- Upper plate of a robot gripper: holds the motor and camera, and the upper ends of the gear train.
- Datum: midway between the gear shafts; y to the rear, z up from the wrist's roll axis.
- Frame below: top at z 50, M3 threads at x ±15, y 36.5. Gears turn up to z 49, their shafts' shoulders up to 49.85.
- Gear shafts at x ±12.5, y 0, in bushes 7 mm outside and 6 long. Link pins, 4 mm, at x ±31.5, y 0, ending at z 56.
- Pinion at (4, 19.75): bush 16 mm outside, 4 long. The motor stands above on the same axis: pilot 16 x 2 mm, four M3 on a 26 mm circle.
- Camera foot 34 x 20 mm, centred at y -13, M3 at x ±10.
- A case, 45 mm wide inside, covers y 2.5 to 65.5. Its M2.5 screws come through its sides at y 22 and 56, z 53. An upright circuit board at the rear has M2.5 holes at x ±12, z 53.3.
- Peak loads: about 530 N at the pinion's bush, up to about 650 N at the bush of the gear that it drives, 40 N fore and aft on each link pin, 5.8 N m motor torque.
- 50 a year.

Gear centres decide this part, so it is milled from 6061 with all seats finished in one set-up. It is 6 mm thick, the length of the shaft bushes.

One 16 mm bore serves twice: the pinion's bush fills its lower 4 mm and the motor's pilot the upper 2 mm. Motor and pinion are then in line without adjustment.

The plate is 44.6 mm wide and runs from the camera's front edge to the board at y 59.4. Two ears widen it to 74 mm only at the link pins. A plate of 45 mm, as wide as the case is inside, would leave the case no play, and one that comes out slightly narrow would jam on the plate. With 0.2 mm on each side the case slides on, and its screws then draw its sides in by the 0.2 mm.

The motor's and camera's screws come from below with countersunk heads, since the gears turn 1 mm under the face. Case and board are screwed into M2.5 threads in the side and rear edges, so neither needs a bracket.

The part in FreeCAD (millimetres):

```python
"""Gripper deck."""

import math
import FreeCAD as App
import Part
from FreeCAD import Vector

SIDES = (1, -1)
PITCH = {2.5: 0.45, 3: 0.5, 4: 0.7, 5: 0.8, 6: 1.0, 8: 1.25}  # ISO 261 coarse threads
CLEAR = {2.5: 2.9, 3: 3.4, 4: 4.5, 5: 5.5, 6: 6.6}  # ISO 273 clearance holes
LEAD_IN = 0.4


def ring(d, count, first=0, centre=(0, 0)):
    """Points on a pitch circle."""
    turns = [math.radians(first + k * 360 / count) for k in range(count)]
    return [(centre[0] + d / 2 * math.cos(t), centre[1] + d / 2 * math.sin(t)) for t in turns]


def both(*points):
    """The points and their mirror images in the first coordinate."""
    return [(s * u, v) for s in SIDES for u, v in points]


def moved(points, by):
    return [(u + by[0], v + by[1]) for u, v in points]


def about(size, middle=0):
    return (middle - size / 2, middle + size / 2)


def times(side, span):
    return (side * span[0], side * span[1])


SINK_D = 6.8
CUFF_L = 14
CUFF_NOSE = 4
ROOT_FRONT, STAGE_OUT, WRIST_STUB = -96, (0, 90, 36), 75
TUBE_FRONT = [ROOT_FRONT - k * (CUFF_L + CUFF_NOSE) - sum(STAGE_OUT[:k]) for k in range(3)]
TUBE_FRONT.append(TUBE_FRONT[2] - WRIST_STUB - STAGE_OUT[2])
YAW_INSET = 24
YAW_Y = TUBE_FRONT[3] + YAW_INSET
HORN_T = 4
WRIST_BEARING = (20, 32, 7)
HUB_FLANGE = (23, 1.5)
HUB_END = HORN_T + HUB_FLANGE[1] + 2 * WRIST_BEARING[2]
ROLL_FACE_Y = -65
GRIP_Y = -437
CRANK_X = 12.5
LINK_GAP = 19
CHIN_FRONT = -7
KNUCKLE_W = 74
DECK_Z = (50, 56)
CASE_W = 50
CASE_WALL = 2.5
CAMERA_SIZE, CAMERA_Y = (34, 20, 34), -13
GEAR_TEETH = 25
PINION_TEETH = 18
MODULE = 1
PINION_X = 4
PINION_AT = (PINION_X, math.sqrt((MODULE * (GEAR_TEETH + PINION_TEETH) / 2) ** 2 - (CRANK_X - PINION_X) ** 2))
GRIP_HUB_Y = YAW_Y + ROLL_FACE_Y - HUB_END - GRIP_Y
GRIP_WALL = (GRIP_HUB_Y - 11, GRIP_HUB_Y - 3)
GRIP_MOTOR_HOLES = ring(26, 4, 45)
DECK_SCREWS = both((15, sum(GRIP_WALL) / 2))
CAMERA_HOLES, CASE_SCREWS = both((10, 0)), [(y, sum(DECK_Z) / 2) for y in (22, 56)]
BUSH = (5, 7, 6)
PIVOT_D = 4
PINION_BUSH = (12, 16, 4)
GRIP_BOARD = (43, 98)
DECK_BACK = 59.4
GRIP_BOARD_Z, GRIP_BOARD_HOLES = DECK_Z[0] + GRIP_BOARD[1] / 2, both((12, 3.3 - GRIP_BOARD[1] / 2))
WAYS = {"X": Vector(1, 0, 0), "Y": Vector(0, 1, 0), "Z": Vector(0, 0, 1)}


def place(axis, at, point):
    """The point at that height on the axis; its coordinates are (y, z), (x, z) or (x, y)."""
    u, v = point
    return {"X": Vector(at, u, v), "Y": Vector(u, at, v), "Z": Vector(u, v, at)}[axis]


def oblong(u, v, span, r):
    """A block between two ranges, from span[0] to span[1] in z, with corner radius r."""
    block = Part.makeBox(u[1] - u[0], v[1] - v[0], span[1] - span[0], Vector(u[0], v[0], span[0]))
    return block.makeFillet(r, [e for e in block.Edges if e.BoundBox.ZLength > 1])


def drill(part, axis, span, d, points):
    length = abs(span[1] - span[0])
    return part.cut([Part.makeCylinder(d / 2, length, place(axis, min(span), p), WAYS[axis]) for p in points])


def tap(part, axis, span, d, points):
    """Blind tapped holes from the mouth, span[0]; the core hole runs on for two pitches."""
    part = drill(part, axis, span, d, points)
    end = span[1] + math.copysign(2 * PITCH[d], span[1] - span[0])
    return drill(part, axis, (span[1], end), d - PITCH[d], points)


def sink(part, way, at, d, hole, points):
    """90 degree countersinks of diameter d on holes in a face that looks along way."""
    inward = WAYS[way[1]] * (-1 if way[0] == "+" else 1)
    return part.cut([Part.makeCone(d / 2, hole / 2, (d - hole) / 2, place(way[1], at, p), inward) for p in points])


def seat(part, axis, span, d, points):
    """Reamed or bored seats with a lead-in at the mouth, span[0]."""
    part = drill(part, axis, span, d, points)
    return sink(part, ("+" if span[0] > span[1] else "-") + axis, span[0], d + 2 * LEAD_IN, d, points)


GEAR_AT, LINK_AT = both((CRANK_X, 0)), both((CRANK_X + LINK_GAP, 0))


def knuckle(width, y, span):
    """A plate with two ears for the outer links' pins."""
    plate = oblong(about(width), y, span, 2)
    ears = oblong(about(KNUCKLE_W), about(-2 * CHIN_FRONT), span, 5)
    plate = plate.fuse(ears).removeSplitter()
    corners = [
        e for e in plate.Edges
        if abs(abs(e.CenterOfMass.x) - width / 2) < 0.01 and abs(abs(e.CenterOfMass.y) + CHIN_FRONT) < 0.01
    ]
    return plate.makeFillet(4.2, corners)


width = CASE_W - 2 * CASE_WALL - 0.4  # the case slides on with 0.2 of play on each side
deck = knuckle(width, (CAMERA_Y - CAMERA_SIZE[1] / 2, DECK_BACK), DECK_Z)
deck = seat(deck, "Z", DECK_Z, BUSH[1], GEAR_AT)
deck = seat(deck, "Z", DECK_Z, PIVOT_D, LINK_AT)
deck = seat(deck, "Z", DECK_Z, PINION_BUSH[1], [PINION_AT])
units = moved(GRIP_MOTOR_HOLES, PINION_AT) + moved(CAMERA_HOLES, (0, CAMERA_Y))
deck = drill(deck, "Z", DECK_Z, CLEAR[3], units + DECK_SCREWS)
deck = sink(deck, "-Z", DECK_Z[0], SINK_D, CLEAR[3], units)
for s in SIDES:
    deck = tap(deck, "X", times(s, (width / 2, width / 2 - 5)), 2.5, CASE_SCREWS)
deck = tap(deck, "Y", (DECK_BACK, DECK_BACK - 5.5), 2.5, moved(GRIP_BOARD_HOLES, (0, GRIP_BOARD_Z)))

result = deck
Part.show(result)
```
